A brushless motor in a drone's wing nacelle hangs from this plate, which also forms the nacelle's front face. We need 600 a year, two per aircraft.

All positions are from the motor's axis. The nacelle's front is 56 mm across. Behind the plate is a sleeve, 49 outside and 46.6 inside, with four screw bosses for 2.2 mm screws on a radius of 21.5, at 45 degrees to the horizontal. Three small lugs on the sleeve, reaching out to radius 23.1, can enter openings in the plate to centre it.

The motor is 35 across. It has four M3 holes at the same 45 degrees, on a cross of 19 and 25, and four 7 mm air holes between them on a radius of 12.5. Its 5 mm shaft comes through, and a turning hub 18 across runs 4 ahead of the plate.

Thrust is 27 N and torque 0.45 N m. The motor gives off about 60 W in the hover and needs air through it and round it.

Heat decides the material: the plate touches the motor's base and stands in the slipstream, so it should be metal. It is flat, so I laser-cut it from 2 mm 5052-H32 sheet, tumble the edges and paint it.

The disc is 56 mm across, flush with the nacelle. Four 7 mm vents match the motor's own. Round them, four curved slots between radii of 18.7 and 23.3 let air pass outside the bell, and their outer edges take the sleeve's lugs.

That leaves four arms 7.5 mm wide, on the 45 degree lines where both sets of screws lie. Taking a quarter of the thrust with the longest lever, 6.75 N x 12 mm on 5 mm³ gives 16 MPa, far below the alloy's yield. Torque puts about 5 N on each outer screw.

The shaft has a 9 mm hole. Button heads 1.65 high on the motor's screws leave more than 2 mm to the turning hub.

The part in FreeCAD (millimetres):

```python
"""Motor plate. The nacelle's face, which also sheds the stator's heat into the slipstream; z = 0 is its back."""

import math
import FreeCAD as App
import Part
from FreeCAD import Vector

NACELLE = [(-548, 28), (-568, 31.5), (-597, 33), (-632, 30.5), (-667, 24), (-700, 14), (-728, 3)]      # x, radius
FACE = 2
MOUNT_D = 49
BOSS_R = 21.5
MOTOR_CROSS = (19, 25)                     # four M3, set at 45 degrees
VENT_D, VENT_R, AIR_SLOT_R, AIR_SLOT_ARM = 7, 12.5, (18.7, 23.3), 7.5
MOTOR_HOLES = [(size / 2 * math.cos(turn), size / 2 * math.sin(turn)) for size, turn in zip(2 * MOTOR_CROSS, map(math.radians, range(45, 360, 90)))]
BOSSES = [(BOSS_R * math.cos(turn), BOSS_R * math.sin(turn)) for turn in map(math.radians, range(45, 360, 90))]

Z = Vector(0, 0, 1)

# One air slot, on +y, then turned to all four sides
ring = Part.makeCylinder(AIR_SLOT_R[1], FACE).cut(Part.makeCylinder(AIR_SLOT_R[0], FACE))
for turn in (45, 135):
    arm = Part.makeBox(MOUNT_D, AIR_SLOT_ARM, FACE, Vector(-MOUNT_D / 2, -AIR_SLOT_ARM / 2, 0))
    ring = ring.cut(arm.rotated(Vector(0, 0, 0), Z, turn))
slot = max(ring.Solids, key=lambda s: s.CenterOfMass.y)
slot = slot.makeFillet(1.5, [e for e in slot.Edges if e.BoundBox.ZLength > FACE / 2])
slots = [slot.rotated(Vector(0, 0, 0), Z, turn) for turn in range(0, 360, 90)]

holes = [Part.makeCylinder(4.5, FACE)]
for turn in map(math.radians, range(0, 360, 90)):
    holes.append(Part.makeCylinder(VENT_D / 2, FACE, Vector(VENT_R * math.cos(turn), VENT_R * math.sin(turn), 0)))
for x, y in MOTOR_HOLES:
    holes.append(Part.makeCylinder(1.7, FACE, Vector(x, y, 0)))
for x, y in BOSSES:
    holes.append(Part.makeCylinder(1.25, FACE, Vector(x, y, 0)))

plate = Part.makeCylinder(NACELLE[0][1], FACE).cut(slots + holes)

result = plate.removeSplitter()
Part.show(result)
```
